If a rubber mount tears, a drone's camera must not fall on anyone. Two safety catches hang from the fixed carrier plate and pass through the floating plate that bears the camera.

Measured down from the carrier's underside:
- The carrier is 2.5 mm thick and has a hole countersunk from above for an M3 screw, which reaches 5.6 mm below it. Batteries slide over the top, so nothing may stand out there.
- The floating plate lies from 12 to 14.5 mm, with a 9 mm hole round the catch. It sways by 1 mm and sinks by up to 1.7 mm in a landing.
- The camera's motor begins 8.5 mm from the catch's axis, below the plate.

The falling part weighs 0.28 kg. 300 a year.

In flight the catch must touch nothing. A 6 mm stem leaves 1.5 mm all round in the 9 mm hole, more than the sway. The head begins 17 mm down, 2.5 mm below the plate, so a landing's 1.7 mm doesn't reach it.

The head is 12 mm across and 2 mm thick. It can't pass the 9 mm hole even with the plate pushed to one side, and it stands 2.5 mm from the motor. The motor sways with the plate, which still leaves 1.5 mm.

The upper end is tapped M3, 7 mm deep in 9 mm of drilling, for the sunk screw from above. That leaves 1.5 mm of wall.

Stem, head and thread are all on one axis, so the piece is turned and tapped from aluminium 6061 bar. The weight it must catch is about 3 N, and the short drop keeps the shock small.

The part in CadQuery (millimetres):

```python
"""Gimbal tether. Hangs under z = 0 and passes the gimbal's plate without touching it; its head catches the gimbal if a rubber mount tears."""

import math
import cadquery as cq

CORE = {2.5: 2.05, 3: 2.5, 4: 3.3}
M3_TAP, M3_DRILL = 7, 9
EDGE = 0.3
PLATE_T = 2.5
ISOLATOR_L = 12
TETHER_D = 6
TETHER_HEAD = (12, 2)
TETHER_PLAY = 2.5
TETHER_L = ISOLATOR_L + PLATE_T + TETHER_PLAY


def turned(*points):
    """A round piece from its half section (r, z)."""
    return cq.Workplane("XZ").polyline(points).close().revolve(360, (0, 0), (0, 1))


def drilled(d, depth):
    """A blind hole from z = 0 downward, with the drill's point."""
    return turned((0, 0), (0, -depth - d / 2 * math.tan(math.radians(20))), (d / 2, -depth), (d / 2, 0))


def tapped(d, length, depth):
    """A blind tapped hole from z = 0 downward."""
    return drilled(CORE[d], depth).union(cq.Workplane("XY").circle(d / 2).extrude(-length))


(head, head_t), r = TETHER_HEAD, TETHER_D / 2
tether = turned(
    (0, -TETHER_L - head_t),
    (head / 2, -TETHER_L - head_t),
    (head / 2, -TETHER_L),
    (r, -TETHER_L),
    (r, -EDGE),
    (r - EDGE, 0),
    (0, 0),
).cut(tapped(3, M3_TAP, M3_DRILL))

result = tether
```
